- Lid of the turret that holds a robot arm's shoulder motor. It must come off for service with the arm in place.
- Datum: turret axis, z = 0 at the turret's top rim. The shoulder points to -y.
- Turret: outside Ø39, bore Ø35. Four 1.7 mm countersunk screws come in radially at z = -2.6, at ±60° and ±120° from -y.
- The motor's upper ear ends at the lid: front face at y = -6, lower edge at z = -6.5, screw axis at x = 0, z = -4.5. The screw is driven from +y. At stall it sees up to 26 N across it.
- Two Ø2 leads leave side by side near x = -4, y = -6 and flex as the shoulder moves. Their plugs, 4.2 x 3.2 mm, must pass too.
- Indoors; 200 a year.

The lid has three jobs: close the turret, hold one motor ear, and let two leads out without chafing.

It is PETG, printed on its top, so the roof lies on the bed and everything else grows from it. A short Ø34.6 skirt centres it in the bore. Four lugs reach down past the skirt and give the radial screws something to bite, because the skirt ends 1 mm above the screws' axes, and its 1.6 mm wall would be too thin for a thread anyway.

A post 5 mm deep hangs from the roof in front of the ear. Its screw is the fifth that holds the lid. The leads come out just where the post would have its root, so the root is set to one side and the post leans in under the opening.

The slot is 11 x 4 mm, which passes a plug on its flat and then both leads. Its upper edge is rounded to 0.8 mm, because the leads bend over it at every shoulder movement.

The model, in CadQuery:

```python
"""Turret cap. z = 0 is the underside of the base, 66 mm below the turret's top rim."""

import cadquery as cq

SHOULDER_Z = 53  # the shoulder's axis above the underside of the base
SLIP = 0.2  # a side, where pieces push together
LEAD = 0.4  # lead-in chamfers
WALL = 1.6
WAY_R = 0.8  # on edges that a lead bends over
SMALL_SCREW = dict(length=6, pilot=1.4)  # pan head, self-tapping
SHELL_SCREW = dict(length=6, pilot=1.4)  # countersunk, self-tapping
CASE_SHORT = 6.5
CASE_LONG = 16.5
EAR_TOP = -12
EAR_Z = -14
EAR_L = 4
EAR_HOLES = (CASE_SHORT + EAR_L / 2, -CASE_LONG - EAR_L / 2)
POST_L = 5
TURRET_D, TURRET_BORE, TURRET_TOP = 39, 35, 66
CAP_TOP, CAP_BEVEL_Z, CAP_TOP_D, CAP_R = 70, 67.6, 32.5, 2
TURRET_SCREW_ANGLES = (-150, -30, 30, 150)
TURRET_HIGH_Z = 63.4
CAP_SLOT_AT, CAP_SLOT_L, CAP_SLOT_W, CAP_SLOT_ANGLE = (-3.5, -6.5), 11, 4, -30
SHOULDER_HORN = 18  # outer face of the motor's horn, from the turret's axis
CAP_POST_ROOT = (2, 7)  # beside the slot
LUG_W, LUG_L, LUG_END, SKIRT_H = 5.5, 4.8, 2.4, 1.6  # lugs and skirts inside the shells


def pilot_hole(screw, plane, origin):
    return cq.Workplane(plane, origin=origin).circle(screw["pilot"] / 2).extrude(-screw["length"] - 0.6)


plug_d, ceiling = TURRET_BORE - 2 * SLIP, CAP_TOP - WALL

cap = (
    cq.Workplane("XZ")
    .polyline([
        (0, TURRET_TOP),
        (TURRET_D / 2, TURRET_TOP),
        (TURRET_D / 2, CAP_BEVEL_Z),
        (CAP_TOP_D / 2, CAP_TOP),
        (0, CAP_TOP),
    ])
    .close()
    .revolve(360, (0, 0, 0), (0, 1, 0))
    .edges("%CIRCLE and (not <Z)")
    .fillet(CAP_R)
)

# A round pilot with a lead-in at its end
spigot = (
    cq.Workplane("XY", origin=(0, 0, TURRET_TOP))
    .circle(plug_d / 2)
    .extrude(-SKIRT_H)
    .faces("<Z")
    .edges()
    .chamfer(LEAD)
)
bore = cq.Workplane("XY").circle(plug_d / 2 - WALL).extrude(ceiling)
cap = cap.union(spigot).cut(bore)

# Blocks for radial screws, inside a bore; they are trimmed round by the piece's outline
lug_z = TURRET_HIGH_Z - LUG_END
outline = cq.Workplane("XY").circle(plug_d / 2).extrude(ceiling)
for angle in TURRET_SCREW_ANGLES:
    lug = (
        cq.Workplane("XY", origin=((plug_d - LUG_L) / 2, 0, lug_z))
        .rect(LUG_L, LUG_W)
        .extrude(ceiling - lug_z)
        .rotate((0, 0, 0), (0, 0, 1), angle)
        .intersect(outline)
    )
    cap = cap.union(lug)

slot = (
    cq.Workplane("XY", origin=(*CAP_SLOT_AT, CAP_TOP))
    .slot2D(CAP_SLOT_L, CAP_SLOT_W, CAP_SLOT_ANGLE)
    .extrude(-WALL)
)
cap = cap.cut(slot)
cap = cap.newObject(cap.faces(">Z").val().innerWires()[0].Edges()).fillet(WAY_R)

# post in front of the shoulder servo's upper ear; it leans in under the slot
(near, far), tip, sole = CAP_POST_ROOT, -LUG_W / 2, SHOULDER_Z + CASE_SHORT + SLIP
post = (
    cq.Workplane("XZ")
    .workplane(offset=SHOULDER_HORN + EAR_TOP)
    .polyline([(tip, sole), (far, sole), (far, ceiling), (near, ceiling), (tip, ceiling + tip - near)])
    .close()
    .extrude(POST_L)
)
cap = cap.union(post)
cap = cap.cut(pilot_hole(SMALL_SCREW, "ZX", (0, -SHOULDER_HORN - EAR_Z, SHOULDER_Z + EAR_HOLES[0])))

for angle in TURRET_SCREW_ANGLES:
    hole = pilot_hole(SHELL_SCREW, "YZ", (TURRET_D / 2, 0, TURRET_HIGH_Z))
    cap = cap.cut(hole.rotate((0, 0, 0), (0, 0, 1), angle))

result = cap
```
